Two of these hang from a crown block and hold a 72 mm wheel between them; a base has three such forks, so six are needed a year. From the wheel's axle, the crown's flat side reaches from 50 to 75 mm up, with M5 threads at 57 mm and seats for 4 mm dowels at 68 mm, both 16 mm either side of the middle, and a spacer with a 10.03 mm spigot is pressed in at the axle from the inner face, which lies 21 mm from the steering axis. The fork takes 440 N upward and 310 N sideways from the floor, 36 mm under the axle, and above 73 mm everything must stay within 37.5 mm of the steering axis, where a ring surrounds it.

Side force bends the pair. Each cheek takes 155 N over the 57 mm between axle and screws: 8.8 N m, as the clamped axle shares the force between them. Of the 50 mm width the screw holes leave 39 mm; at 6 mm thick that is 38 MPa, low for 6061-T6.

The ring limits the width. With the outer face at 27 mm, a half width of 25 mm puts the top corners at 36.8 mm, 0.7 mm inside the limit.

The lower end stops 23 mm below the axle, 13 mm above the floor, and its corners are rounded to 22 mm. Two dowels fix the axle's height and angle, so the 5.5 mm screw holes can be loose. The axle's bore is 10 mm, with a small countersink on the inner face to lead the spigot in.

Outline and holes are milled in one set-up, which keeps the bore true to the dowel holes.

The model, in CadQuery:

```python
"""Fork cheek. The axle is z, and y points up."""

import cadquery as cq

SEAT_LEAD_IN = 0.3
PIN_PRESS = 0.02
CLEAR = {2.5: 2.9, 3: 3.4, 4: 4.5, 5: 5.5, 6: 6.6, 8: 9}  # clearance holes
PULLEY_Z = 111
WHEEL_D = 72
AXLE_Z = WHEEL_D / 2
CHEEK_T = 6
CHEEK_W = 50
CHEEK_BELOW = 23
CHEEK_R = 22
CHEEK_SCREW_PITCH, CHEEK_SCREW_Z = 32, 93
CHEEK_PIN_D = 4
CHEEK_PIN_Z = 104
SPIGOT_D = 10

CHEEK_HOLES = [(side * CHEEK_SCREW_PITCH / 2, CHEEK_SCREW_Z - AXLE_Z) for side in (-1, 1)]
CHEEK_PINS = [(x, CHEEK_PIN_Z - AXLE_Z) for x, _ in CHEEK_HOLES]

cheek = (
    cq.Workplane("XY", origin=(0, -CHEEK_BELOW, 0))
    .box(CHEEK_W, PULLEY_Z - AXLE_Z + CHEEK_BELOW, CHEEK_T, centered=(True, False, False))
    .edges("|Z and <Y")
    .fillet(CHEEK_R)
    .faces("<Z")
    .workplane(origin=(0, 0, 0))
    .cskHole(SPIGOT_D, SPIGOT_D + 2 * SEAT_LEAD_IN, 90)
    .faces(">Z")
    .workplane(origin=(0, 0, 0))
    .pushPoints(CHEEK_HOLES)
    .hole(CLEAR[5])
    .faces(">Z")
    .workplane(origin=(0, 0, 0))
    .pushPoints(CHEEK_PINS)
    .hole(CHEEK_PIN_D - PIN_PRESS)
)

result = cheek
```
